This is the bone of a robot's forearm. Measure from the elbow's axis, down toward the hand.

- Upper arm: sits between this part's two sides, 43.5 mm wide over its bearing flanges and a shim. Its round cover has a 43 mm radius about the axis.
- Pivot: a 14 mm pin from each side, with a flange held by four M3 screws at 45° on a 28 mm circle.
- End stop: a 6 mm cross pin fixed in the upper arm, 19 mm behind and 19 mm below the axis. The elbow bends 0 to 90° forward and should stop about 3° past each end.
- Hand: a stub 22 mm deep and 40 wide enters from the wrist at 215 mm; screws from behind at 180 and 198 mm.
- Sleeve: one M3 screw from behind at 95 mm.

A visitor may pull the hand sideways with 100 N at 277 mm. The elbow drive passes 3 N m. Make 40 a year.

Stock 30 × 50 × 3 tube in 6061-T6 already has two parallel sides 44 mm apart, which leaves 0.5 mm of end play over the upper arm. I saw it to 234 mm and mill away its front and back walls from 45 mm below the axis upward. The closed part then starts just outside the 43 mm cover, and the sides remain as a fork.

The worst case puts the whole 100 N on one ear: 100 × 45 = 4.5 N m on a 30 × 3 section of 45 mm³, or 100 MPa. The pull's 28 N m also puts about 700 N along each ear, some 4 mm off its middle, which brings the stress to about 165 MPa, still under the yield of 275 MPa.

The ears also work the stop. Their edge is 15 mm from the axis and the stop pin's is 16, so they touch after 1 mm at 19 mm, about 3°. They run 24 mm above the axis, so their tails meet the same pin just past square.

The pin seats are reamed in line. The tube's inside, 24 × 44 mm, takes the hand's stub.

The model, in OpenSCAD:

```openscad
// Forearm channel. About the elbow. Both cheeks run on up as a fork over the arm channel, carry the elbow's pins, and meet its stop.

$fn = 96;
eps = 0.01;

TAPPING_CLEAR = 3.3;
FORE_BONE = [30, 50];
FORE_T = 3;
FORE_BONE_TOP = 24;
FORE_BONE_LOW = -210;
FORK_ROOT = -45;
FORK_R = 6;
FORK_LEAD_IN = 1;
FORE_BONE_BACK = FORE_BONE[0] / 2;
FORE_BONE_HALF = FORE_BONE[1] / 2;
FORK_IN = FORE_BONE_HALF - FORE_T;
PIN_D = 14;
PIN_PCD = 28;
THREAD_D = 3;
FORE_SCREWS = [-95];
HAND_SCREWS = [-180, -198];

module channel() {
    translate([0, 0, FORE_BONE_LOW])
        linear_extrude(FORE_BONE_TOP - FORE_BONE_LOW)
            difference() {
                square(FORE_BONE, center = true);
                square([FORE_BONE[0] - 2 * FORE_T, 2 * FORK_IN], center = true);
            }
}

// The gap between the cheeks, rounded at its root and widened at its mouth.
module fork_profile() {
    hull() {
        for (side = [-1, 1])
            translate([side * (FORK_IN - FORK_R), FORK_ROOT + FORK_R])
                circle(FORK_R);
        translate([-FORK_IN, 0])
            square([2 * FORK_IN, FORE_BONE_TOP + eps]);
    }
    mouth = FORK_IN + FORK_LEAD_IN + eps;
    polygon([
        [-FORK_IN, FORE_BONE_TOP - FORK_LEAD_IN],
        [FORK_IN, FORE_BONE_TOP - FORK_LEAD_IN],
        [mouth, FORE_BONE_TOP + eps],
        [-mouth, FORE_BONE_TOP + eps]
    ]);
}

module fork() {
    rotate([90, 0, 90])
        linear_extrude(FORE_BONE[0] + 2 * eps, center = true)
            fork_profile();
}

// A bore through both cheeks.
module cheek_bore(d) {
    rotate([90, 0, 0])
        cylinder(d = d, h = FORE_BONE[1] + 2 * eps, center = true);
}

// Bores through the back wall at each height.
module back_bores(heights, d) {
    for (z = heights)
        translate([FORE_BONE_BACK - FORE_T - eps, 0, z])
            rotate([0, 90, 0])
                cylinder(d = d, h = FORE_T + 2 * eps);
}

difference() {
    channel();
    fork();
    cheek_bore(PIN_D);
    for (turn = [45 : 90 : 315])
        translate([PIN_PCD / 2 * cos(turn), 0, PIN_PCD / 2 * sin(turn)])
            cheek_bore(THREAD_D);
    back_bores(FORE_SCREWS, THREAD_D);
    back_bores(HAND_SCREWS, TAPPING_CLEAR);
}
```
